At the bottom of a dispensing pump, this part carries the needle and closes the stator. Heights count upward from its tip.

- Needle: G1/4 male thread at the tip.
- Stator: a steel shell 20.96 mm outside, 17 mm bore, from 23 to 133 mm. Its ends have 2 mm lead-ins.
- Rotor: turns in the stator and reaches out of it down to 21.5 mm, where it stays within a circle of 13.4 mm.
- Pump housing: a lip 24.96 mm outside and 21 mm inside, from 90 to 100 mm, where a wider shoulder follows.
- Union sleeve: slides on from below with a 25.7 mm bore, opens to 28.4 mm at 82 mm, and pulls upward with about 1,670 N.

That pull must clamp the stator's shell, not the pump housing. Product is at up to 20 bar, and the stator's joint must not leak. The part comes off at every stator change. 300 a year.

The whole part is round and wetted, so it is turned from 316 bar in lathe work alone.

The 21 mm bore ends at 23 mm on a shoulder for the stator's shell. At the top a 25 mm counterbore takes the pump housing's lip, and the part stops at 99.5 mm. That gap of 0.5 mm sends the sleeve's pull through the shell. The sleeve lifts on a 28 mm collar that starts at 82 mm; below it the body is 25.5 mm and slides through the sleeve.

A 20 × 1.5 O-ring lies in a groove at 27.5 mm, beyond the shell's lead-in. There the wall is thinnest, at 1.1 mm: 2 × 23.3 / (2 × 1.1) = 21 MPa.

Below the stator a 15 mm room, 3 mm high, clears the rotor's end by at least 0.8 mm all round and 1.5 mm below, and gathers the flow, and a drill's cone leads it into the 6 mm outlet. The thread is 11.5 mm long, with an 11 mm neck behind it.

The part in CadQuery (millimetres):

```python
"""End piece."""

from math import dist, radians, tan
import cadquery as cq

z_pump = 90  # lip of the pump housing
lead_in = 0.5
drill_angle = 118
stator_pitch = 27.5
stages = 4  # 5 bar each
stator_length = stages * stator_pitch
z_stator = 23
shell_d, shell_bore = 21, 17
outlet_d, outlet_pitch, outlet_length = 13.157, 1.337, 11.5  # G1/4, ISO 228
outlet_neck_d, outlet_stub = 11, 15.5
outlet_bore, outlet_room_d, outlet_room = 6, 15, 3
end_d, end_chamfer = 25.5, 2.2
end_collar_d, z_end_collar, end_length = 28, 82, 99.5  # it stops short of the pump housing, so the sleeve clamps the stator's steel shell
stator_groove_d = 23.3
stator_groove = 2
stator_ring_inset = 4.5  # from each end of the stator
z_stator_rings = (z_stator + stator_ring_inset, z_stator + stator_length - stator_ring_inset)
lip_d = 25


def outline(*points):
    """Half section of a turned piece as (radius, z), from corners (diameter, z) or (diameter, z, chamfer)."""
    plain, result = [(p[0] / 2, p[1]) for p in points], []
    for k, point in enumerate(points):
        here = plain[k]
        if len(point) == 2:
            result.append(here)
            continue
        for other in (plain[k - 1], plain[(k + 1) % len(plain)]):
            result.append(tuple(a + (b - a) * point[2] / dist(here, other) for a, b in zip(here, other)))
    return result


def drill_point(d):
    return d / 2 / tan(radians(drill_angle / 2))


def cut_groove(inner_d, outer_d, z, width):
    """The ring that a grooving tool takes out, up from z."""
    return cq.Workplane("XY", origin=(0, 0, z)).circle(outer_d / 2).circle(inner_d / 2).extrude(width)


z_outlet_room = z_stator - outlet_room
end_piece_outline = outline(
    (outlet_bore, 0), (outlet_d, 0, outlet_pitch), (outlet_d, outlet_length), (outlet_neck_d, outlet_length + 1), (outlet_neck_d, outlet_stub),
    (end_d, outlet_stub, end_chamfer), (end_d, z_end_collar), (end_collar_d, z_end_collar), (end_collar_d, end_length, lead_in),
    (lip_d, end_length, lead_in), (lip_d, z_pump - lead_in), (shell_d, z_pump - lead_in, lead_in), (shell_d, z_stator),
    (outlet_room_d, z_stator), (outlet_room_d, z_outlet_room), (outlet_bore, z_outlet_room - drill_point(outlet_room_d - outlet_bore)))

result = (
    cq.Workplane("XZ")
    .polyline(end_piece_outline)
    .close()
    .revolve(360, (0, 0, 0), (0, 1, 0))
    .cut(cut_groove(shell_bore, stator_groove_d, z_stator_rings[0] - stator_groove / 2, stator_groove))
)
```
